In a toy that takes one LR44 cell from below, this piece touches the side of the cell's can and passes up to 150 mA to a motor lead with 0.54 mm insulation. Measured from the cell's axis and underside, the can has a 5.8 mm radius and is 4.9 mm high, though the smallest cell is 0.35 mm less across; the housing behind it has two upright grooves, 0.4 mm wide and 5.92 mm apart over their bottoms, with their rear face at 7.5 mm and their floor at 0.8 mm, and the lid blocks the right-hand one, seen from the cell, at 4.3 mm and leaves the left one open above. The way from there to the cell is a notch 2.8 mm wide, the lead arrives over a deck at 6.6 mm under a ceiling at 8.2 mm, and a new cell must slide past without catching; 300,000 a year.

There is under 2 mm between plate and can, too short for a straight leaf, so the spring goes up, over and down again as a hairpin 2 mm wide in 0.1 mm stainless strip. It is formed 12 degrees more open than it sits. I estimate 0.55 N on the largest cell and 0.25 N on the smallest, both to be tested.

The knee touches the can's side near 3.7 mm. Below it the strip slopes away at 40 degrees, so a cell coming up meets a ramp and not an edge.

The foot is a plate 5.6 mm wide that pushes down into the grooves. Barbs stand out 0.2 mm on each edge and bite by 0.04 mm, enough to hold it until the lid closes. A lug 1.4 mm wide lies flat over the deck with a 0.7 mm eye for the lead. A progressive die forms it, and nickel plating makes it solderable.

CAD program (CadQuery, mm):

```python
"""Plus contact, drawn as it sits on the largest cell, not as it is formed.

The plate's upper edge lies on x = 0, 4.2 above the cell's underside, and its rear face on z = 0, 7.5 from the cell's axis.
Fitted, +x points up and +z away from the cell.
POCKET_X, CELL_X, PLUS_X, EYE_X and the heights PLUS_Z, PLUS_TOP, KNEE_Z and LUG_Z are places in the toy, where the cell's axis is at x = 8.3 and its underside at z = 6.4.
"""

from math import cos, radians, sin
import cadquery as cq

SIDES = (1, -1)
PLAY = 0.1  # on each side of what lies in a moulded seat
POCKET_X = 8.4
CELL_D = 11.6
CELL_X = POCKET_X - PLAY  # the plus contact pushes it against the pocket's front
BEND_RATIO, STRIP_CORNER = 6, 0.15  # inner radius over thickness
PLUS_T, PLUS_X, PLUS_Z = 0.1, 15.8, 10.6  # the plate's rear face and upper edge
PLATE_W, PLATE_H, ARCH_W, BRIDGE_H = 5.6, 3.4, 2.8, 1.8
BARB, BARB_L, BARB_X = 0.2, 0.7, -2.4  # how far it stands out, its ramp, and its place under the upper edge
PLUS_W, PLUS_TOP, PLUS_LEAN, KNEE_Z, PLUS_RAMP, PLUS_TOE = 2, 13.7, 3, 10.1, 40, 2.1  # the toe ends behind the pocket's wall, free or fitted
PLUS_R = (BEND_RATIO + 1) * PLUS_T  # outside its bends
PLUS_LEAF = (PLUS_TOP - PLUS_R - KNEE_Z) / cos(radians(PLUS_LEAN))
PLUS_CROWN = PLUS_X - CELL_X - CELL_D / 2 - 2 * PLUS_R - PLUS_LEAF * sin(radians(PLUS_LEAN))
PLUS_RUNS = [(PLUS_TOP - PLUS_R - PLUS_Z, 90), (PLUS_CROWN, 90 - PLUS_LEAN), (PLUS_LEAF, PLUS_LEAN + PLUS_RAMP), (PLUS_TOE, 0)]
LUG_W, LUG_L, LUG_Z, EYE_D = 1.4, 2.6, 13.5, 0.7  # it lies flat over the deck
LUG_Y, EYE_X = (PLATE_W - LUG_W) / 2, PLUS_X - PLUS_R - LUG_L + LUG_W / 2
LUG_RUNS = [(LUG_Z - PLUS_R - PLUS_Z, 90), (LUG_L, 0)]
PLUS_FINGERS = [(0, -0.0, PLUS_W, PLUS_RUNS), (0, -LUG_Y, LUG_W, LUG_RUNS)]  # root, y, width, runs
PLUS_FOOT = [(0, PLATE_W / 2), (BARB_X, PLATE_W / 2), (BARB_X, PLATE_W / 2 + BARB), (BARB_X - BARB_L, PLATE_W / 2),
             (-PLATE_H, PLATE_W / 2), (-PLATE_H, ARCH_W / 2), (-BRIDGE_H, ARCH_W / 2)]


def finger(root, runs, thickness):
    """The side view of a bent strip that leaves the foot at x = root toward +x; the foot's upper face lies on z = 0."""
    side_view = cq.Sketch()
    ends = []
    for depth in (0, thickness):  # its two faces
        x, z, heading = root, -depth, 0
        radius = (BEND_RATIO + 1) * thickness - depth
        for length, bend in runs:
            start = (x, z)
            x += length * cos(radians(heading))
            z += length * sin(radians(heading))
            side_view = side_view.segment(start, (x, z))
            if bend:
                # every bend turns clockwise, toward the lower face
                cx = x + radius * sin(radians(heading))
                cz = z - radius * cos(radians(heading))
                middle, end = [
                    (cx - radius * sin(radians(a)), cz + radius * cos(radians(a)))
                    for a in (heading - bend / 2, heading - bend)
                ]
                side_view = side_view.arc((x, z), middle, end)
                (x, z), heading = end, heading - bend
        ends.append((x, z))
    return side_view.segment(*ends).segment((root, 0), (root, -thickness)).assemble()


def contact(foot, fingers, thickness):
    """A flat foot with its bent fingers."""
    outline = [(x, side * y) for side in SIDES for x, y in foot[::side]]
    strip = cq.Workplane("XY").polyline(outline).close().extrude(-thickness)
    for root, y, width, runs in fingers:
        strip = strip.union(
            cq.Workplane("XZ", origin=(0, y, 0))
            .placeSketch(finger(root, runs, thickness))
            .extrude(width / 2, both=True)
        )
    return strip


def strip_corners(strip, thickness):
    return strip.edges("%LINE").filter(lambda edge: abs(edge.Length() - thickness) < 1e-6)


def is_barb(edge):
    center = edge.Center()
    return abs(center.y) > LUG_Y and PLAY - PLATE_H < center.x < -PLAY


clip = contact(PLUS_FOOT, PLUS_FINGERS, PLUS_T)
clip = strip_corners(clip, PLUS_T).filter(lambda edge: not is_barb(edge)).fillet(STRIP_CORNER)
eye = (
    cq.Workplane("YZ", origin=(LUG_Z - PLUS_Z, -LUG_Y, EYE_X - PLUS_X))
    .circle(EYE_D / 2)
    .extrude(-2 * PLUS_T)
)

result = clip.cut(eye)
```
